A robot arm hangs under this plate, which runs along a beam on four roller blocks; the builder needs 100 a year. Measure from the arm's vertical axis, x along the travel. The blocks stand on top, on M12 screws from below at x = -504, -416, 278 and 366, y = ±182 and ±252. The arm's 500 mm square foot takes eight M16 at (±170, ±215) and (±215, ±170), and 12 mm dowels at (-228, 120) and (228, -130). At (-422, 8) a 96 mm pinion comes up through the plate. Its gearhead's M8 screw heads, on a 108 mm circle, stand in the same opening and slide by 3 mm either way. The rack's lower face is 35.5 mm above the plate's underside. The arm and its load weigh 316 kg and tilt the plate with up to 2.4 kN m in normal work.

Blocks and arm need two flat, parallel faces, so this is one flat plate, 910 x 544 mm. It is laser cut from 25 mm S235 and ground to 24 mm, by 0.5 mm or more on each face. Rolled plate can be bowed by several millimetres a metre, which that grinding wouldn't clean up, so the plate is ordered with no minus tolerance on its thickness, and each blank is levelled to within 0.4 mm after cutting. Bolting straight to it saves a welded frame that would have to be machined afterwards.

At 24 mm, an M16 can have up to 1.5 diameters of thread, and 11.5 mm remain below the rack. The plate reaches 20 mm past the outermost block screws. Their heads are sunk 13 mm, so the underside stays flush, and 11 mm of plate remains under each head.

The round opening is 130 mm wide. The gearhead's screw heads reach 121 mm across, and 127 with their sliding, so they clear it.

The dowel holes are reamed 16 mm deep from below. Smaller tapped holes take the drive, the switches and the brackets for chain and oiler, and a reamed 5 mm hole serves for setting the carriage's zero.

CAD program (FreeCAD, mm):

```python
"""Carriage plate."""

import math
import FreeCAD as App
import Part
from FreeCAD import Vector

METRIC = {5: (0.8, 5.5, 10), 6: (1, 6.6, 11), 8: (1.25, 9, 15), 10: (1.5, 11, 18), 12: (1.75, 13.5, 20), 16: (2, 17.5, 26)}
LEAD = 0.5  # chamfer at the mouth of each seat


def grid(xs, ys):
    return [(x, y) for x in xs for y in ys]


def both(*values):
    return [s * v for v in values for s in (-1, 1)]


def shifted(points, x, y=0):
    return [(x + u, y + v) for u, v in points]


RACK_MODULE = 3
RACK_Y = 53
DOG_Y = -112
PLATE_X = (-524, 386)
PLATE_Y = 272
PLATE_THICK = 24
CORNER_RADIUS = 2
BLOCK_SIZE, BLOCK_SINK = 12, 13
BLOCK_POINTS = grid((PLATE_X[0] + 20, PLATE_X[0] + 108, PLATE_X[1] - 108, PLATE_X[1] - 20),
                    both(PLATE_Y - 20, PLATE_Y - 90))  # their play lets each block be set sideways against the beam's guide bars
PINION_TEETH, FELT_TEETH = 30, 18  # they run open, out of reach above 2.7 m
PINION_AT = (-422, RACK_Y - RACK_MODULE * PINION_TEETH / 2)
FELT_AT = (PINION_AT[0] + 10 * RACK_MODULE * math.pi, RACK_Y - RACK_MODULE * FELT_TEETH / 2)
DRIVE_WINDOW = 130
DRIVE_POINTS = shifted(grid(both(62), both(73)), *PINION_AT)
JACK_Y = PINION_AT[1] - 88 - 21
JACK_POINTS = shifted(grid(both(20), [0]), PINION_AT[0], JACK_Y)
BRACKET_THICK = 4
CHAIN_BRACKET_X = -130
BRACKET_POINTS = shifted(grid(both(40), [-240]), CHAIN_BRACKET_X)
OILER_X = -345
OILER_POINTS = shifted(grid(both(20), [-238]), OILER_X)
SWITCH_X = (PLATE_X[0] + 40, PLATE_X[1] - 40)
SWITCH_POINTS = [p for x in SWITCH_X for p in shifted(grid(both(22), [0]), x, DOG_Y)]
SWITCH_LEAD, LEAD_X = 4, (-20, 6)
CLIP_Y = SWITCH_LEAD / 2 + 10
PLATE_CLIPS = [(CHAIN_BRACKET_X + LEAD_X[0], -180), (-330, DOG_Y - CLIP_Y),
               (CHAIN_BRACKET_X + LEAD_X[1], -180), (20, DOG_Y + CLIP_Y), (200, DOG_Y + CLIP_Y)]
FOOT_POINTS = grid(both(170), both(215)) + grid(both(215), both(170))
FOOT_DOWELS = [(-228, 120), (228, -130)]
GAUGE = 5
RAIL_GAUGE = (-300, 120)


def bores(points, d, z0=0, z1=PLATE_THICK):
    return [Part.makeCylinder(d / 2, z1 - z0, Vector(x, y, z0)) for x, y in points]


def seats(points, d, depth):
    """H7 holes from the underside, with a lead-in."""
    leads = [Part.makeCone(d / 2 + LEAD, d / 2, LEAD, Vector(x, y, 0)) for x, y in points]
    return leads + bores(points, d, LEAD, depth)


def tapped(points, size, length, grip):
    """Blind holes from the top; a thread stands at its major diameter, with the tap drill's hole below it."""
    pitch = METRIC[size][0]
    thread = math.ceil(length - grip + 1.5 * pitch)
    end = PLATE_THICK - thread
    return bores(points, size, end) + bores(points, size - pitch, end - 2 * pitch, end)


def counterbored(points, size, sink):
    """Clearance holes with the screw heads sunk into the underside."""
    return bores(points, METRIC[size][2], 0, sink) + bores(points, METRIC[size][1], sink)


def make_carriage_plate():
    plate = Part.makeBox(PLATE_X[1] - PLATE_X[0], 2 * PLATE_Y, PLATE_THICK, Vector(PLATE_X[0], -PLATE_Y, 0))
    plate = plate.makeFillet(CORNER_RADIUS, [e for e in plate.Edges if e.BoundBox.ZLength > PLATE_THICK / 2])
    holes = bores([PINION_AT], DRIVE_WINDOW)
    holes += seats(FOOT_DOWELS, 12, 16)
    holes += seats([RAIL_GAUGE], GAUGE, PLATE_THICK)
    holes += bores(FOOT_POINTS, 16)
    holes += bores(DRIVE_POINTS, 10)
    holes += bores(JACK_POINTS, 8)
    holes += bores([FELT_AT], 10)
    holes += tapped(BRACKET_POINTS + OILER_POINTS, 8, 16, BRACKET_THICK)
    holes += tapped(SWITCH_POINTS, 5, 16, 6)
    holes += tapped(PLATE_CLIPS, 6, 10, 1.5)
    holes += counterbored(BLOCK_POINTS, BLOCK_SIZE, BLOCK_SINK)
    return plate.cut(holes).removeSplitter()


result = make_carriage_plate()
Part.show(result)
```
